Current reaches a solenoid coil through two of these, from a standard cable plug. Each valve has four, so 80,000 a year. Heights are from the coil's axis; lengths run from the blade's centreline towards the valve.

- Plug: EN 175301-803 form A, blade 6.3 x 0.8 mm, standing 12 mm out of a socket face at height 44.5 mm.
- Bobbin lug: 4 mm thick, its near face at 14.6 mm, its top at height 32 mm. It has a slot for a 0.8 x 3 mm arm at height 29 mm. The part must stop against the lug when pushed in.
- Behind the lug, 3 mm of wire is wrapped on a post beside the arm and soldered to it.
- The winding below reaches height 25 mm.
- Resin is moulded round it up to the socket face; pulling the plug must not loosen it.
- About 1 A at switch-on, 0.28 A after.

Blade, arm and slot all share one thickness and one plane, so the part can be a flat blank of 0.8 mm brass with no bends. Brass C260 stamps cleanly and conducts well; tin makes it easy to solder and keeps the contact face bright.

The blade is 6.3 mm wide and ends at height 56.5 mm, 12 mm above the socket. Its corners have a 1 mm radius, which leads it into the plug.

An arm runs from its foot to the lug. It is 4.5 mm high up to 14.6 mm, then steps down to 3 mm. The step is the stop against the lug. The thin end passes through and stands 3 mm out behind, as long as the wrap it is soldered to. Its 2.4 mm² carries 1 A easily.

A 2 mm hole at height 39 mm fills with resin and keys the blade against the pull of the plug. It leaves 2.15 mm of brass on each side.

The model, in FreeCAD:

```python
"""Terminal, drawn lying flat: height from the coil's axis runs along Y, X = 0 is the blade's centreline, and the valve lies towards -X."""

from math import radians, tan

import FreeCAD as App
import Part
from FreeCAD import Vector

FLANGE_L = 4.5
DRAFT = 0.6
SLOPE = tan(radians(DRAFT))
SOCKET_Z = 44.5
EARTHING_H = 1
YOKE_FROM = FLANGE_L + EARTHING_H
YOKE_L = 39
YOKE_T = 5
YOKE_X, BOBBIN_L = YOKE_FROM + YOKE_L / 2, YOKE_L - 2 * YOKE_T
CHEEK_T = 2
CHEEK_D = 52
WINDING_BORE = 31
CHEEK_ROOT = BOBBIN_L / 2 - CHEEK_T
CHEEK_RIM = CHEEK_ROOT + (CHEEK_D - WINDING_BORE) / 2 * SLOPE
LUG_T = 4
LUG_TO = 32
WRAP_L = 3
PLUG_X = 27
BLADE_W = 6.3
BLADE_T = 0.8
BLADE_H = 12
BLADE_R = 1
ARM_Z = 29
ARM_W = 3
KEY_D = 2
KEY_Z = 39
BLADE_TOP = SOCKET_Z + BLADE_H
ARM_SHOULDER = YOKE_X - CHEEK_RIM - PLUG_X
ARM_TIP = ARM_SHOULDER - LUG_T - WRAP_L
BLADE_OUTLINE = [(ARM_TIP, ARM_Z - ARM_W / 2), (BLADE_W / 2, ARM_Z - ARM_W / 2), (BLADE_W / 2, BLADE_TOP), (-BLADE_W / 2, BLADE_TOP),
                 (-BLADE_W / 2, LUG_TO), (ARM_SHOULDER, LUG_TO), (ARM_SHOULDER, ARM_Z + ARM_W / 2), (ARM_TIP, ARM_Z + ARM_W / 2)]

points = [Vector(x, y, -BLADE_T / 2) for x, y in BLADE_OUTLINE]
outline = Part.makePolygon(points + points[:1])
blade = Part.Face(outline).extrude(Vector(0, 0, BLADE_T))

corners = [e for e in blade.Edges
           if e.BoundBox.ZLength > BLADE_T / 2 and abs(e.CenterOfMass.x) < BLADE_W]
blade = blade.makeFillet(BLADE_R, corners)

# keys the blade in the casing
blade = blade.cut(Part.makeCylinder(KEY_D / 2, BLADE_T, Vector(0, KEY_Z, -BLADE_T / 2)))

result = blade
Part.show(result)
```
